- Raises a rack of 96 pipette tips to a robot's working height; three per machine, 900 a year.
- Datum, mm: centre of the base, on the deck.
- Nest below: for a 127.76 x 85.48 footprint, entered from above past spring clips.
- Rack: a 2 thick plate of the same footprint on top. Its skirt, 107.8 x 71.8 with 4.4 corners, hangs 4 below the plate and must be located within 0.1 each way.
- Tips hang 45 below the rack's seat, within an area of 104.6 x 68.6.
- The robot needs the seat 47 to 60 above the deck.
- Two spring catches, one on each short end, each with two M3 screws at height 17, 5 either side of the middle.
- Load: 25 N down on any tip. Ethanol, UV.

The holder is a box with nothing in the middle, so I start from an extruded aluminium box section and saw it into lengths. Milling the ends to the footprint and one window through top and bottom finishes the form. It is anodised black.

The seat is 52 mm high, which leaves 7 mm under the tips. The window measures 108 x 72 mm. It locates the rack's skirt with 0.1 mm on each side and clears the outer tips by 1.7 mm. Top and bottom are 5 mm thick, so the 4 mm skirt fits within the top. The end walls, nearly 5 mm, take the M3 threads.

The long top edges span 118 mm and are 6.7 mm wide. Even taken as simply supported, one bends less than 0.2 mm under 25 N, at 26 MPa. The bottom edge has a 1.2 mm chamfer to pass the clips.

The part in OpenSCAD (millimetres):

```openscad
// Rack holder.

$fn = 96;

SBS = [127.76, 85.48];
SBS_R = 2;
HOLDER_L = 128;
HOLDER_H = 52;
HOLDER_WALL = 5;
HOLDER_WINDOW = [108, 72];
WINDOW_R = 4.5;
CATCH_T = 0.4;
CATCH_FOOT = [13, 25];
CATCH_SCREW_D = 3;
LEAD_IN = 1.2;
eps = 0.01;

module rounded_rectangle(size, r) {
    offset(r = r)
        square([size[0] - 2 * r, size[1] - 2 * r], center = true);
}

// Outer block, with the lead-in chamfer around its foot
module block() {
    hull()
        for (x = [-1, 1], y = [-1, 1])
            translate([x * (SBS[0] / 2 - SBS_R), y * (SBS[1] / 2 - SBS_R), 0]) {
                cylinder(h = LEAD_IN, r1 = SBS_R - LEAD_IN, r2 = SBS_R);
                translate([0, 0, LEAD_IN])
                    cylinder(h = HOLDER_H - LEAD_IN, r = SBS_R);
            }
}

module catch_screws() {
    for (s = [-1, 1])
        translate([CATCH_T, s * 5, CATCH_FOOT[0] + 4])
            rotate([0, 90, 0])
                translate([0, 0, -HOLDER_WALL - 1])
                    cylinder(h = HOLDER_WALL + 1, d = CATCH_SCREW_D);
}

module holder() {
    difference() {
        block();

        // Window from top to bottom
        translate([0, 0, -eps])
            linear_extrude(HOLDER_H + 2 * eps)
                rounded_rectangle(HOLDER_WINDOW, WINDOW_R);

        // Open sides between the two frames
        translate([-(HOLDER_L / 2 - HOLDER_WALL), -SBS[1], HOLDER_WALL])
            cube([HOLDER_L - 2 * HOLDER_WALL, 2 * SBS[1], HOLDER_H - 2 * HOLDER_WALL]);

        // Screw holes for the catches
        for (angle = [180, 0])
            rotate([0, 0, angle])
                translate([SBS[0] / 2, 0, 0])
                    catch_screws();
    }
}

holder();
```
